The flight camera of our quadcopter sits between two side walls that take the blow in a nose-first crash. This is the left wall; 2,000 a year.

Datum: the lower screw's axis at the lower plate's top face, 13 mm left of the craft's centreline. Distances run backwards and upwards, in mm.

- Lower plate: one M3 screw from below, at the datum.
- Action camera mount: M3 screws from above at 12.5 and 29.5 back, on a face 30.5 up. They share 14 N with the other wall.
- Top plate: M3 from above at 40 back, same face.
- Soft camera insert: presses from inside into a six-sided window with corners at (−11.3, 16), (−4.5, 27.5), (7, 27.5), (13.8, 16), (7, 4.5) and (−4.5, 4.5). It needs the wall's inner face 10.3 from the centreline.

The lens stands 15 ahead of the datum when the camera is level. The camera tilts up by as much as 45°, and at about 30° the lens's rim stands furthest forward, 17.5 ahead. Stay within 17 of the centreline.

Three threads in the top edge and one in the bottom decide the thickness. At 5.5 mm, an M3 thread on the given line keeps at least 1.2 mm of metal between it and either face, except at the chamfered mouth. Lengthways, the first mount thread comes within 0.85 mm of the opening behind it, but only at its lower end, which the screw doesn't reach. The wall is milled from 7075-T6 flat bar, which holds those threads and takes knocks.

Its front edge slopes forward to a corner 18 mm ahead of the datum and 20.3 mm up, which reaches 17.5 mm once rounded to 1.7 mm. That is level with the lens's rim where it stands furthest forward, with the camera tilted up 30°, so a flat wall meets the metal too and not the lens alone. An edge that reached only 15 mm, level with the lens of an untilted camera, would leave the rim 2.5 mm ahead of the metal at that tilt, to take the blow first. The lower edge rises towards the back, because only the nose needs a foot on the lower plate.

The insert's window leaves a 3 mm strip under the top face. Behind it, a three-cornered opening saves weight. The second mount screw sits over that opening, so its thread runs right through the 3.3 mm of metal there. The top-plate screw has more metal below it and gets about 6.5 mm of thread, also right through. Corners in both openings have 1.7 mm radii for the cutter, except one of 1.25, and the outer edges are chamfered 0.5 mm.

CAD program (build123d, mm):

```python
"""Left cage side, in the craft's coordinates: x runs backwards, y to the right and z up. The brief's datum is at (-93.5, -13, 9.5)."""

from functools import cache
from math import acos, sin, tan
from build123d import *

PLATE_T, ARM_T = 2, 5
STANDOFF_L = 23.5
LOWER_Z = 7.5
ARM_Z = LOWER_Z + PLATE_T
DECK_Z = ARM_Z + ARM_T
FLOOR_Z = DECK_Z + PLATE_T
TOP_Z = FLOOR_Z + STANDOFF_L
CAGE_SCREW_Y = 13
CHIN_SCREW, TOP_FRONT_SCREW = (-93.5, CAGE_SCREW_Y), (-53.5, CAGE_SCREW_Y)
MOUNT_SCREWS = [(-81, CAGE_SCREW_Y), (-64, CAGE_SCREW_Y)]
CAGE_IN, CAGE_T, CAGE_CHAMFER, CAGE_R, NOSE_X, NOSE_RELIEF = 10.3, 5.5, 0.5, 1.7, -99.5, 1.2
CAGE_EDGE = [(-111.5, 29.8), (-100, TOP_Z), (-49.5, TOP_Z, 1), (-49.5, 35), (-56.5, 32.3, 6), (-75.5, 22.3, 4), (-83.5, ARM_Z), (-99.5, ARM_Z)]  # the first corner, once rounded, is level with the lens's rim at a tilt of 30 degrees
CAGE_HEX = [(-104.8, 25.5), (-98, 37), (-86.5, 37), (-79.7, 25.5), (-86.5, 14), (-98, 14)]
CAGE_SLIT = [(-79.8, 36.7), (-53.8, 36.7, 1.25), (-74.8, 27.2)]
CAGE_THREADS, BLIND_DRILL = (4.6, 4.5, 8), 5.8
UP = (Align.CENTER, Align.CENTER, Align.MIN)
DOWN = (Align.CENTER, Align.CENTER, Align.MAX)


def outline(points, radius=0, plane=Plane.XY):
    """A polygon with round corners; a third number in a point is that corner's own radius."""
    corners = []
    if sum(p[0] * q[1] - p[1] * q[0] for p, q in zip(points, points[1:] + points[:1])) < 0:
        points = points[::-1]
    for before, here, after in zip(points[-1:] + points[:-1], points, points[1:] + points[:1]):
        p, r = Vector(*here[:2]), here[2] if len(here) > 2 else radius
        a, b = (Vector(*before[:2]) - p).normalized(), (Vector(*after[:2]) - p).normalized()
        if a.dot(b) < -0.99999:
            continue
        half = acos(a.dot(b)) / 2
        corners.append((p + a * (r / tan(half)), p + (a + b).normalized() * (r / sin(half) - r), p + b * (r / tan(half))) if r else (p,))
    edges = []
    for corner, following in zip(corners, corners[1:] + corners[:1]):
        if len(corner) == 3:
            edges.append(Edge.make_three_point_arc(*corner))
        if (following[0] - corner[-1]).length > 1e-6:
            edges.append(Edge.make_line(corner[-1], following[0]))
    return plane * Face(Wire(edges))


def left(y):
    """The upright plane at y to the left of the centre line, with (x, z) for coordinates; it faces left."""
    return Plane.XZ.offset(y)


@cache
def make_left_cage_side():
    with BuildPart() as side:
        extrude(outline(CAGE_EDGE, CAGE_R, left(CAGE_IN)), CAGE_T)
        for window in (CAGE_HEX, CAGE_SLIT):
            extrude(outline(window, CAGE_R, left(CAGE_IN)), CAGE_T, mode=Mode.SUBTRACT)
        chamfer(side.faces().sort_by(Axis.Y)[0].edges(), CAGE_CHAMFER)
        with Locations((NOSE_X, -CAGE_IN, ARM_Z)):
            Box(15, NOSE_RELIEF, TOP_Z, align=(Align.MAX, Align.MAX, Align.MIN), mode=Mode.SUBTRACT)
        for (x, y), depth in zip((*MOUNT_SCREWS, TOP_FRONT_SCREW), CAGE_THREADS):
            with Locations((x, -y, TOP_Z)):
                Cylinder(1.5, depth, align=DOWN, mode=Mode.SUBTRACT)
        with Locations((MOUNT_SCREWS[0][0], -CAGE_SCREW_Y, TOP_Z)):
            Cylinder(1.25, BLIND_DRILL, align=DOWN, mode=Mode.SUBTRACT)
        with Locations((CHIN_SCREW[0], -CHIN_SCREW[1], ARM_Z)):
            Cylinder(1.5, 6, align=UP, mode=Mode.SUBTRACT)
    return side.part


result = make_left_cage_side()
```
